Every carriage has two M4 x 0.7 grease ports and uses one, so this part shuts the other; the user must be able to take it out with an ordinary key and swap ends. It seats on a steel plate 0.8 mm thick with a 4.2 mm hole, inside a 6.2 mm opening in the rubber around it; taking the plate's outer face as datum, the plastic thread begins 0.8 mm down, and a 1 mm side passage centred 5.1 mm down must stay open. A grease gun at the far port can reach 400 bar, and 300,000 plugs are needed a year.

At 400 bar the grease pushes on the 4 mm bore with 40 MPa x 12.6 mm² = 500 N. Steel carries that easily; the plastic thread is the weak side, so I want as much engagement as the port allows. A 4.5 mm shank puts 3.7 mm into the plastic and still ends 0.1 mm short of the side passage's edge. Its tip is chamfered 0.4 mm to start cleanly in the soft thread.

The button head is 5.6 mm across, so it drops into the 6.2 mm opening and bears on a ring 0.7 mm wide round the plate's hole. It is 2.2 mm high, with a 2.5 mm hexagon socket 1.6 mm deep.

That shape is ordinary screw-maker's work: C10C wire headed in two blows, the thread rolled, then blackened. Turning would waste wire and time on a part this simple.

The part in CadQuery (millimetres):

```python
"""Port plug."""

import cadquery as cq

PORT_D = 4
PLUG_HEAD_D, PLUG_HEAD_H, PLUG_RIM_H, PLUG_TOP_D, PLUG_DOME_R, PLUG_KEY, PLUG_KEY_DEPTH = 5.6, 2.2, 0.6, 3.4, 2.4, 2.5, 1.6
SHANK_L, TIP_CHAMFER = 4.5, 0.4  # the shank ends short of the side passage

head, shank = PLUG_HEAD_D / 2, PORT_D / 2
plug = (
    cq.Workplane("XZ")
    .polyline([(0, PLUG_HEAD_H), (0, -SHANK_L), (shank - TIP_CHAMFER, -SHANK_L),
               (shank, TIP_CHAMFER - SHANK_L), (shank, 0), (head, 0), (head, PLUG_RIM_H)])
    .radiusArc((PLUG_TOP_D / 2, PLUG_HEAD_H), -PLUG_DOME_R)
    .close()
    .revolve(360, (0, 0), (0, 1))
)
key = (
    cq.Workplane("XY", origin=(0, 0, PLUG_HEAD_H))
    .polygon(6, PLUG_KEY, circumscribed=True)
    .extrude(-PLUG_KEY_DEPTH)
    .rotate((0, 0, 0), (0, 0, 1), 30)
)

result = plug.cut(key)
```
